**Background.** The elbow of a robot arm is a steel boss with greased roller bearings inside. One end of the boss needs a closure that carries the shaft's seal.

**Requirements, measured from the boss's end face**
- Boss: 200 mm outside, with a 115 mm bore open for 30 mm. Six M6 threads, 14 mm deep, lie on a 136 mm circle.
- Inside, a locknut of 92 mm diameter turns with the shaft. Its outer end is 13.5 mm below the face.
- The shaft is 60 mm where the seal runs, and has a 70 mm thread from 11 mm below the face inward.
- Seal: 60 × 85 × 8 mm, changed from outside.
- Outside, a lever swings on the same axis, 8 mm away from the face.
- Load: the seal's press fit and the pressure of a grease gun.
- Quantity: 300 a year.

Only 8 mm lie between boss and lever, so nothing may stand proud. I make the flange 6 mm thick, which leaves 2 mm, and hold it with six countersunk M6 screws. The flange is 154 mm across, just enough to surround the heads on their 136 mm circle.

The 8 mm seal doesn't fit in a 6 mm flange. Its 85 mm seat therefore runs on into a spigot that goes 8 mm into the boss. The spigot centres the seal on the shaft and still stops 5.5 mm short of the turning nut. Behind the seal a 76 mm bore leaves a lip to press against.

It is turned from C45 tube. Boss and retainer are then both steel and expand together, so the spigot keeps its fit when the joint warms.

CAD program (build123d, mm):

```python
"""Elbow retainer. The boss's end face is at z = -118, and its outside looks toward -z."""

from math import cos, hypot, radians, sin
from typing import NamedTuple
from build123d import *

PITCH = {3: 0.5, 4: 0.7, 5: 0.8, 6: 1, 8: 1.25, 10: 1.5, 12: 1.75, 16: 2, 20: 2.5}
CLEAR = {3: 3.4, 4: 4.5, 5: 5.5, 6: 6.6, 8: 9, 10: 11, 12: 13.5, 16: 17.5, 20: 22}
SUNK_HEAD = 2.24  # ISO 10642, in diameters
DRILL_POINT, PILOT_POINT = 0.18, 0.3  # heights of a 140 and a 118 degree point, in diameters; the second goes before a blind reamer
LEAD_IN = 0.8
SLIP = 0.04


class Holes(NamedTuple):
    """Equal holes at spots of a plane, from level start to level end along its normal.

    drill, sink (countersunk), ream and thread go through; tap, dowel and passage are blind;
    pocket is a flat-bottomed recess, and seat one that fits, with a lead-in."""

    kind: str
    d: float
    spots: list
    start: float
    end: float
    plane: Plane = Plane.XY

    @property
    def depth(self):
        return abs(self.end - self.start)

    @property
    def out(self):
        return self.plane.z_dir * (1 if self.start > self.end else -1)

    def points(self, level=None):
        return [self.plane.from_local_coords((x, y, self.start if level is None else level)) for x, y in self.spots]

    def places(self, level=None):
        """Where a screw sits in each hole."""
        return [Plane(p, x_dir=self.plane.x_dir, z_dir=self.out).location for p in self.points(level)]


class Round(NamedTuple):
    """A turned shape along z from start: steps of (diameter, level where it ends[, chamfer there]) outside and inside."""

    start: float
    outer: list
    bore: list = []
    edge: float = LEAD_IN

    @property
    def end(self):
        return self.outer[-1][1]


def polar(r, angle):
    return r * cos(radians(angle)), r * sin(radians(angle))


def spokes(d, angles):
    return [polar(d / 2, a) for a in angles]


def ring(d, count, first=0):
    return spokes(d, [first + 360 * k / count for k in range(count)])


def outline(corners):
    """A sketch through corners (x, y[, radius])."""
    with BuildSketch() as sketch:
        Polygon(*[c[:2] for c in corners], align=None)
        for x, y, *radius in corners:
            if radius:
                fillet(sketch.vertices().sort_by_distance((x, y, 0))[0], radius[0])
    return sketch.sketch


def revolved(corners):
    """A body about z from corners (r, z[, radius])."""
    with BuildPart() as part:
        revolve(Plane.XZ * outline(corners), Axis.Z)
    return part.part


def contour(shape, inside=False):
    """The (r, z) line of a turned shape's outside or bore, with its edges broken."""
    steps, sign = (shape.bore, -1) if inside else (shape.outer, 1)
    line, z0, edges = [], shape.start, [shape.edge] + [own[0] if own else shape.edge for _, _, *own in steps]
    for k, (d, z1, *_) in enumerate(steps):
        ends = []
        for other, edge in ((k - 1, edges[k]), (k + 1, edges[k + 1])):
            rise = sign * (d - steps[other][0]) / 2 if 0 <= other < len(steps) else edge * 2
            ends.append(min(edge, rise) if d and rise > 0.2 else 0)
        line += [(d / 2 - sign * ends[0], z0)] * bool(ends[0]) + [(d / 2, z0 + ends[0]),
                                                                  (d / 2, z1 - ends[1])] + [(d / 2 - sign * ends[1], z1)] * bool(ends[1])
        z0 = z1
    return [p for k, p in enumerate(line) if not k or hypot(p[0] - line[k - 1][0], p[1] - line[k - 1][1]) > 1e-6]


def turn(shape):
    """Revolves a turned shape in the part that is being built."""
    inner = contour(shape, True) or [(0, shape.start), (0, shape.end)]
    revolve(Plane.XZ * outline(contour(shape) + inner[::-1]), Axis.Z)


def drilled_depth(holes):
    """How deep the drill's full diameter goes under a blind thread or dowel hole."""
    return holes.depth + (3 * PITCH[holes.d] if holes.kind == "tap" else 2)


def drill_size(holes):
    if holes.kind in ("tap", "thread"):
        return round(holes.d - PITCH[holes.d] + 0.01, 1)
    return {"ream": holes.d - 0.3, "dowel": holes.d - 0.3, "sink": CLEAR.get(holes.d)}.get(holes.kind, holes.d)


def cut(*patterns):
    """Cuts patterns of holes in the part that is being built."""
    for holes in patterns:
        r, core = holes.d / 2, drill_size(holes) / 2
        if holes.kind == "sink":
            wall = [(SUNK_HEAD * r, 0), (core, core - SUNK_HEAD * r), (core, -holes.depth)]
        elif holes.kind in ("seat", "ream", "dowel"):
            wall = [(r + LEAD_IN, 0), (r, -LEAD_IN), (r, -holes.depth)]
        else:
            wall = [(r, 0), (r, -holes.depth)]
        floor = [(0, -holes.depth)]
        if holes.kind in ("tap", "dowel"):
            point = 2 * core * (DRILL_POINT if holes.kind == "tap" else PILOT_POINT)
            floor = [(core, -holes.depth), (core, -drilled_depth(holes)), (0, -drilled_depth(holes) - point)]
        if holes.kind == "passage":
            floor = [(0, -holes.depth - holes.d * DRILL_POINT)]
        tool = revolved([(0, 0), *wall, *floor])
        with Locations(*holes.places()):
            add(tool, mode=Mode.SUBTRACT)


ELBOW_SEAL = (90, 115, 12)
PIVOT_SEAL = (60, 85, 8)
REDUCER_LENGTH = 128
REDUCER_FACE = 246  # less REDUCER_LENGTH, it is how far the boss's end face lies below z = 0
OUTPUT_FACE = REDUCER_FACE - REDUCER_LENGTH
RETAINER_T, RETAINER_SPOTS = 6, ring(136, 6)
ELBOW_RETAINER = Round(-OUTPUT_FACE - RETAINER_T, [(154, -OUTPUT_FACE), (ELBOW_SEAL[1] - SLIP, 8 - OUTPUT_FACE)],
                       [(PIVOT_SEAL[1], PIVOT_SEAL[2] - RETAINER_T - OUTPUT_FACE), (PIVOT_SEAL[1] - 9, 8 - OUTPUT_FACE)], 0.5)
RETAINER_SCREWS = Holes("sink", 6, RETAINER_SPOTS, ELBOW_RETAINER.start, -OUTPUT_FACE)

with BuildPart() as part:
    turn(ELBOW_RETAINER)
    cut(RETAINER_SCREWS)

result = part.part
```
